- Takes the torque of a robot wrist's bend reducer to the bridge that carries the tool: 1,960 N m at peak, in both directions.
- Datum: bend axis and the wrist's middle plane; y outward, z toward the tool.
- Reducer output: face at y 124, 138 across, 12 M10 threads on 112, a 6 mm dowel on the same circle, and inside them an O-ring of 88 × 2 in a groove of that face. Grease stands inside this joint and must be filled and vented from outside.
- The reducer's fixed flange, 190 across, and its screw heads reach y 106, and its fixed case, 158 across, reaches y 117; all must stay clear.
- Bridge: flat face at y 96, M12 threads at (x, z) = (±14, 128), (±65, 117), (±84, 95); reamed 12 mm holes at (±40, 126).
- Zero position: the wrist body has a reamed 6 mm hole in its underside at x 0, y 64. In the parked pose, with the tool square to the forearm, one in this part's underside at x 0, y 122 lies in line with it and takes a two-pin gauge.
- It hangs at the end of a long arm, so mass counts.
- Body shop, spatter and dust; 600 a year.

Mass at the end of the arm points to aluminium: A356, sand cast joint face down over one core, then T6, milling from both sides, and the zero hole reamed from below.

Six M12 at 42 kN pass the torque to the bridge by friction. About the centre of the group their distances add up to 343 mm, so 42 kN × 0.15 × 0.343 m = 2,160 N m, above the 1,960 peak. The two dowels only locate. On bare aluminium a screw head would press with about 380 MPa, so the counterbores are 25 wide for washers of 24, which bring it to about 136. Under them 22.5 mm of metal is clamped, and 15 under the reducer's screws.

A room 194 across and open to y 119 clears the fixed flange, its screw heads and, by 2 mm, the end of the case. A 5 deep pilot centres the plate on the reducer's output. Behind that a hollow holds the grease, closed by the reducer's O-ring on the flat face round it, with two M8 ports through the outer face as inlet and vent.

The model, in CadQuery:

```python
"""Side plate."""

import math
import cadquery as cq

DRAFT = 1.2
LEAD_IN = 0.8
HOLE_BREAK = 0.5
SLIP = 0.04
WASHERS = {10: (10.5, 20, 2), 12: (13, 24, 2.5)}  # under screws on aluminium: bore, outside, thickness
DOWEL_LENGTH = {6: 16, 8: 20, 12: 50}
CLEARANCE = {3: 3.4, 4: 4.5, 5: 5.5, 6: 6.6, 8: 9, 10: 11, 12: 13.5, 16: 17.5, 20: 24}
J5_REDUCER = dict(flange=190, flange_z=(26, 48), carrier=138, out_circle=112, out_count=12, out_screw=10, dowel=6)
PILOT_DEPTH = 5
DRUM_LEFT = 76
DISC_R = 107
BRIDGE_TOP = 146
PLATE_INNER, PLATE_OUTER = 96, 152
J5_CARRIER_Y = DRUM_LEFT + J5_REDUCER["flange_z"][1]
SADDLE = [(104, 76), (104, 101), (59, BRIDGE_TOP)]
PLATE_SCREW, PLATE_SCREWS = 12, [(side * x, z) for side in (-1, 1) for x, z in ((14, 128), (65, 117), (84, 95))]
PLATE_DOWEL, PLATE_DOWELS = 12, [(-40, 126), (40, 126)]


def spun(*corners):
    """A body of revolution about the Y axis from corners (radius, height)."""
    return cq.Workplane("XY").polyline(corners).close().revolve(360, (0, 0, 0), (0, 1, 0))


def across(y):
    """A workplane in x and z at this height; its normal looks at the inner side."""
    return cq.Workplane("XZ", origin=(0, y, 0))


def over_saddle(top, foot):
    """The plate's outline in z and x, which follows that of the bridge's face."""
    (x0, _), (x1, z1), (x2, z2) = SADDLE
    side = [(foot, x0), (z1, x1), (top, x2 + z2 - top)]
    corners = [(z, -x) for z, x in side] + side[::-1]
    return (
        cq.Sketch()
        .polygon(corners + corners[:1])
        .vertices(">>X[1]").fillet(20)
        .reset()
        .vertices("<X or >X").fillet(8)
        .reset()
    )


def reamed(d, depth, lead=LEAD_IN, point=140):
    """A reamed hole with its mouth at the origin, going up along Z."""
    r = d / 2
    drill = r - 0.15
    end = depth + 0.6  # the drill goes a little deeper than the reamer
    tip = end + drill * math.tan(math.radians(90 - point / 2))
    return (
        cq.Workplane("XZ")
        .polyline([(0, 0), (r + lead, 0), (r, lead), (r, depth), (drill, depth), (drill, end), (0, tip)])
        .close()
        .revolve(360, (0, 0, 0), (0, 1, 0))
    )


def dowel_hole(d, length, x, y, z):
    """A dowel hole that goes in from the inner side."""
    return reamed(d, length / 2 + 1).rotate((0, 0, 0), (1, 0, 0), -90).translate((x, y, z))


PLATE_SEATS = (PLATE_OUTER - 11 - WASHERS[10][2], PLATE_INNER + 25 - WASHERS[PLATE_SCREW][2])  # of the washers
PLATE_PORTS = [(0, -24), (0, 24)]

# skin
disc = spun((0, PLATE_INNER - 3), (DISC_R, PLATE_INNER - 3), (DISC_R - 1.5, 136), (80, PLATE_OUTER), (0, PLATE_OUTER))
disc = disc.edges(cq.selectors.RadiusNthSelector(1)).fillet(22)
disc = disc.edges(">Y").fillet(10)

saddle = (
    cq.Workplane("ZX", origin=(0, PLATE_INNER - 3, 0))
    .placeSketch(over_saddle(BRIDGE_TOP, 10))
    .extrude(132 - (PLATE_INNER - 3), taper=DRAFT)
    .faces(">Y").edges().fillet(6)
)
plate = disc.union(saddle)

# cast room
floor = J5_CARRIER_Y - PILOT_DEPTH - 3
room = spun((0, floor), (40, floor), (37, PLATE_OUTER - 12), (0, PLATE_OUTER - 12)).edges(">Y").fillet(6)
plate = plate.cut(room)

# inner side: joint face, reducer room and J5 carrier pilot
plate = plate.cut(across(PLATE_INNER).rect(300, 400).extrude(6))
room_r, pilot_r = J5_REDUCER["flange"] / 2 + 2, J5_REDUCER["carrier"] / 2
pilot_top = J5_CARRIER_Y - PILOT_DEPTH
plate = plate.cut(spun(
    (0, PLATE_INNER), (room_r, PLATE_INNER), (room_r, pilot_top),
    (pilot_r + LEAD_IN, pilot_top), (pilot_r, pilot_top + LEAD_IN), (pilot_r, J5_CARRIER_Y), (0, J5_CARRIER_Y),
))

# The dowel that clocks a bolt circle stands on it, between two screws.
d = J5_REDUCER["dowel"]
plate = plate.cut(dowel_hole(d, DOWEL_LENGTH[d], J5_REDUCER["out_circle"] / 2, J5_CARRIER_Y, 0))
for x, z in PLATE_DOWELS:
    plate = plate.cut(dowel_hole(PLATE_DOWEL + SLIP, DOWEL_LENGTH[PLATE_DOWEL], x, PLATE_INNER, z))

# bridge screws and their heads
plate = plate.cut(across(PLATE_INNER).pushPoints(PLATE_SCREWS).circle(CLEARANCE[PLATE_SCREW] / 2).extrude(-26))
plate = plate.cut(across(PLATE_SEATS[1]).pushPoints(PLATE_SCREWS).circle(25 / 2).extrude(PLATE_SEATS[1] - 133))

# J5 carrier screws and their heads
count = J5_REDUCER["out_count"]
carrier_holes = across(PLATE_SEATS[0]).polarArray(J5_REDUCER["out_circle"] / 2, 180 / count, 360, count)
plate = plate.cut(carrier_holes.circle(22 / 2).extrude(PLATE_SEATS[0] - PLATE_OUTER - 1))
carrier_holes = across(PLATE_SEATS[0]).polarArray(J5_REDUCER["out_circle"] / 2, 180 / count, 360, count)
plate = plate.cut(carrier_holes.circle(CLEARANCE[J5_REDUCER["out_screw"]] / 2).extrude(16))

# J5 grease inlet and vent, M8
plate = plate.cut(across(PLATE_OUTER).pushPoints(PLATE_PORTS).circle(8 / 2).extrude(15))

# In the parked pose the two holes of an axis lie in line, and take a two-pin gauge
plate = plate.cut(reamed(6, 8, HOLE_BREAK + 1, point=118).translate((0, 122, -DISC_R)))

result = plate
```
